Half a litre of damp feed dough has to wait above the inlet of a hand-cranked press and slide in. The hopper comes off by hand for washing.

Take the centre of the inlet's top rim as the datum. Outside, the inlet measures 65 mm front to back and 83 mm across, with 9 mm corners, and is straight for 15 mm down. Its front and back faces lean in by 1 degree from the middle toward each side, so the 65 mm holds at the middle. Its opening is 59 x 77 mm. A groove about 3 mm wide and 1.6 mm deep runs down the middle of the 65 mm side that is on the right, seen from the crank. The crank sweeps a plane 51 mm behind the datum, so the hopper must not be fitted back to front if it is longer one way. In front there is free room. Output is 20,000 a year.

The crank leaves little room behind, so the hopper grows forward: 93.5 mm in front of the datum and 36 mm behind. It is 151 mm wide, rises 59 mm and holds about 0.6 litre to the rim. The front slopes about 40 degrees from level toward the inlet, and its corners are wide curves that wipe clean.

Polypropylene suits wet dough and washing, and is injection moulded with walls of about 2 mm.

A collar reaches 20 mm down outside the inlet with 0.15 mm of play at the top. Eight small ribs, two on each wall, bite up to 0.25 mm. The thin collar springs over them, so the fit holds without a catch and pulls off by hand. A ledge inside rests on the inlet's rim and sets the height.

One more rib, 1.2 mm high, runs in the inlet's groove. Turned round, the hopper won't go on, and the overhang can't meet the crank.

CAD program (CadQuery, mm):

```python
"""Hopper.

x runs back toward the crank and z up. The datum, the centre of the inlet's top rim, is at (81, 0, 57).
The throat is the inlet.
"""

from math import radians, tan
import cadquery as cq

THROAT = [(-5, 56, 107, 23.5, 6), (42, 48.5, 113.5, 41.5, 9), (57, 48.5, 113.5, 41.5, 9)]
HOPPER = [(37, 46.5, 115.5, 43.7, 11, 11), (61, 46.2, 115.8, 44, 11, 11),
          (109, -12, 116.5, 75, 64, 14), (116, -12.5, 117, 75.5, 64, 14)]
HOPPER_LEDGE = [(56, 51, 111, 39, 6.5, 6.5), (58.5, 50.5, 111.5, 39.5, 7, 7)]  # it lies on the throat's rim
HOPPER_ROOM = [(61.5, 48.5, 113.8, 42, 10, 9), (110, -10, 114.5, 73, 62, 12), (116, -10.5, 115, 73.5, 62, 12)]
HOPPER_PLAY, CRUSH_R, CRUSH_PITCH, CRUSH_GRIP = 0.15, 1, 24, 0.25
HOPPER_KEY_W = 1.6
HOPPER_KEY_H = 1.2


def taper(length, degrees):
    return length * tan(radians(degrees))


def polygon(z, points):
    return cq.Wire.makePolygon([(x, y, z) for x, y in points], close=True)


def loft(sections, ruled=False):
    return cq.Workplane(obj=cq.Solid.makeLoft(sections, ruled))


def throat_section(z, front, back, half, radius, grow):
    """The cast inlet's outline, larger by grow; its front and back lean in 1 degree on each side of y = 0."""
    lean = taper(half, 1)
    section = polygon(z, [(front - grow, 0), (front - grow + lean, -half - grow), (back + grow - lean, -half - grow),
                          (back + grow, 0), (back + grow - lean, half + grow), (front - grow + lean, half + grow)])
    return section.fillet2D(radius + grow, [v for v in section.Vertices() if abs(v.Y) > 1])


def tray_section(z, front, back, half, front_r, back_r):
    section = polygon(z, [(front, -half), (back, -half), (back, half), (front, half)])
    section = section.fillet2D(front_r, [v for v in section.Vertices() if v.X < front + 0.001])
    return section.fillet2D(back_r, [v for v in section.Vertices() if v.X > back - 0.001])


def hopper_key():
    """The rib in the hopper's collar."""
    z, front, back, half, _ = THROAT[-1]
    middle, height = (front + back) / 2, 2.5
    sections = []
    for level, slim in ((HOPPER[0][0], taper(z - HOPPER[0][0], 0.6)), (z, 0)):
        y = half - HOPPER_KEY_H + slim
        wide = HOPPER_KEY_W - 2 * slim + 1
        narrow = wide - 2 * taper(height, 10)
        sections.append(polygon(level, [(middle - narrow / 2, y), (middle + narrow / 2, y),
                                        (middle + wide / 2, y + height), (middle - wide / 2, y + height)]))
    return loft(sections)


def blended(rows, reach=3):
    """A loft through tray sections, straight between them and rounded over reach on each side of a bend."""
    def mix(a, b, t):
        return [u + (v - u) * t for u, v in zip(a, b)]

    form = cq.Workplane()
    start = rows[0]
    for before, bend, after in zip(rows, rows[1:], rows[2:]):
        low, high = (mix(bend, row, reach / abs(row[0] - bend[0])) for row in (before, after))
        form = form.union(loft([tray_section(*start), tray_section(*low)]))
        form = form.union(loft([tray_section(*row) for row in (low, mix(mix(low, high, 0.5), bend, 0.5), high)]))
        start = high
    return form.union(loft([tray_section(*start), tray_section(*rows[-1])]))


def hopper_outside():
    return blended(HOPPER).edges("<Z").fillet(1)


def hopper_room():
    ledge = loft([tray_section(*row) for row in (*HOPPER_LEDGE, HOPPER_ROOM[0])], ruled=True)
    return blended(HOPPER_ROOM).union(ledge)


def hopper_socket():
    """The collar's inside; two crush ribs on each wall spring it out against the throat."""
    z, front, back, half, radius = THROAT[-1]
    low, sunk = HOPPER[0][0], CRUSH_R - CRUSH_GRIP
    across, along = 2 * (half + sunk), back - front + 2 * (sunk - taper(CRUSH_PITCH / 2, 1))
    socket = loft([throat_section(level, front, back, half, radius, HOPPER_PLAY + taper(z - level, 0.6))
                   for level in (low, z)])
    rib = cq.Solid.makeCone(CRUSH_R - taper(z - low, 1), CRUSH_R, z - low)
    for pitches in ((CRUSH_PITCH, across), (along, CRUSH_PITCH)):
        ribs = (
            cq.Workplane("XY", origin=((front + back) / 2, 0, low))
            .rarray(*pitches, 2, 2)
            .eachpoint(lambda loc: rib.moved(loc), True)
        )
        socket = socket.cut(ribs)
    return socket.cut(hopper_key())


result = hopper_outside().cut(hopper_room()).cut(hopper_socket())
```
